This shaft carries the undriven end of a wire-saw roller at up to 2,460 rpm under 4.4 kN of radial load, the roller's weight included; each saw has three, so 120 are made a year. Measured outward from the roller's end face, the roller has a conical socket, 160 mm across at the face, narrowing 1:2.5 to a 150 mm bore; three 80 x 125 x 22 bearings start at 40, 62 and 134 mm, held by an M80 x 2 nut 18 mm wide, a 90 x 110 x 12 lip seal starts at 16 mm, and a housing lip of 176.8 mm bore surrounds the shaft from 3 to 16 mm. A 24 mm draw bar passes through the middle, threaded from 181 to 237 mm for a nut 32 mm high with a 44 mm flange, inside a cap of 68 mm bore that begins at 178 mm, and emulsion with magnet swarf reaches the roller side.

The bearings set the diameter, not strength. With the load at the cone, 73 mm from the front pair's middle, bending is 4.4 kN x 73 mm / 48 cm³ = 7 MPa.

I turn it from 42CrMo4, which takes a hard seal land, and grind cone and seats so they run true. Undercuts beside the ground seats let the wheel run out.

The cone enters the socket by 22 mm and stops short of its root, so only the taper seats. Behind it a 176 mm flinger turns 0.4 mm inside the housing lip and throws coolant off before the seal. The 90 mm land is induction hardened to 54 HRC against swarf under the lip.

After the M80 x 2 thread the shaft drops to 60 mm, which clears the cap and still seats the 44 mm flange. The 25 mm bore passes the draw bar. Nickel plating resists the emulsion.

CAD program (build123d, mm):

```python
"""Tail shaft. z runs outward along the axis from the roller's middle; the roller's end face lies at z = 200."""

from collections import namedtuple
from build123d import *

ROLLER_END = 200
CONE_D = 160
CONE_TAPER = 0.4
NOSE_TIP = 178
FLINGER_D = 176
FLINGER = (202, 214)
SEAL_BORE = 90
BEARING_BORE = 80
BEARING_B = 22
JOURNAL_D = BEARING_BORE + 0.01
DRIVE_BEARINGS = (240, 262, 398)
TAIL_BEARINGS = (240, 262, 334)
TAIL_END = 392
BAR_HOLE = 25
ADD = Mode.ADD
Bevel = namedtuple("Bevel", "size")  # in place of a corner's radius
BREAK, CHAMFER, LEAD_IN = Bevel(0.5), Bevel(1), Bevel(1.5)


def outline(corners):
    """A face through corners (u, v) or (u, v, radius)."""
    with BuildSketch() as sketch:
        Polygon(*[tuple(corner[:2]) for corner in corners], align=None)
        for u, v, edge in [corner for corner in corners if any(corner[2:])]:
            vertex = sketch.vertices().sort_by_distance((u, v, 0))[0]
            if isinstance(edge, Bevel):
                chamfer(vertex, edge.size)
            else:
                fillet(vertex, edge)
    return sketch.sketch


def groove(diameter, root, zs):
    """Corners of a groove in a turned profile."""
    return [(diameter, zs[0]), (root, zs[0]), (root, zs[1]), (diameter, zs[1])]


def turned(*profile, mode=ADD, place=Pos()):
    """A body of revolution about z through (diameter, z) or (diameter, z, radius)."""
    section = Plane.XZ * outline([(diameter / 2, *rest) for diameter, *rest in profile])
    revolve(place * section, Axis.Z.located(place), mode=mode)


def cone(z):
    """Diameter and place on the cone of the spindle noses."""
    return CONE_D + (z - ROLLER_END) * CONE_TAPER, z


SHOULDER, UNDERCUT, SHAFT_NECK = DRIVE_BEARINGS[0], 3, 60
SEAL_LAND = (FLINGER[1] + UNDERCUT, SHOULDER - 3)


def lock_thread(bearings):
    """From the relief under the last bearing to the end of the M80 x 2."""
    return bearings[2] + BEARING_B + 3, bearings[2] + BEARING_B + 20


def spindle(bearings):
    """Cone, flinger, seal land, journal and lock thread. Seal land and journal have undercuts; the cone has none, but its last 2 mm lie outside the socket."""
    start, end = lock_thread(bearings)
    return [(*cone(NOSE_TIP), CHAMFER), cone(FLINGER[0]), (FLINGER_D, FLINGER[0], BREAK), (FLINGER_D, FLINGER[1], BREAK),
            *groove(SEAL_BORE, SEAL_BORE - 1, (FLINGER[1], SEAL_LAND[0]))[1:], (SEAL_BORE, SEAL_LAND[1]), (SEAL_BORE - 2, SHOULDER),
            *groove(JOURNAL_D, BEARING_BORE - 1, (SHOULDER, SHOULDER + UNDERCUT))[1:], (JOURNAL_D, start - 5), *groove(BEARING_BORE, BEARING_BORE - 3, (start - 5, start))[1:],
            (BEARING_BORE, end, LEAD_IN), (SHAFT_NECK, end, 2)]


with BuildPart() as shaft:
    turned((BAR_HOLE, NOSE_TIP), *spindle(TAIL_BEARINGS), (SHAFT_NECK, TAIL_END, CHAMFER), (BAR_HOLE, TAIL_END))

result = shaft.part
```
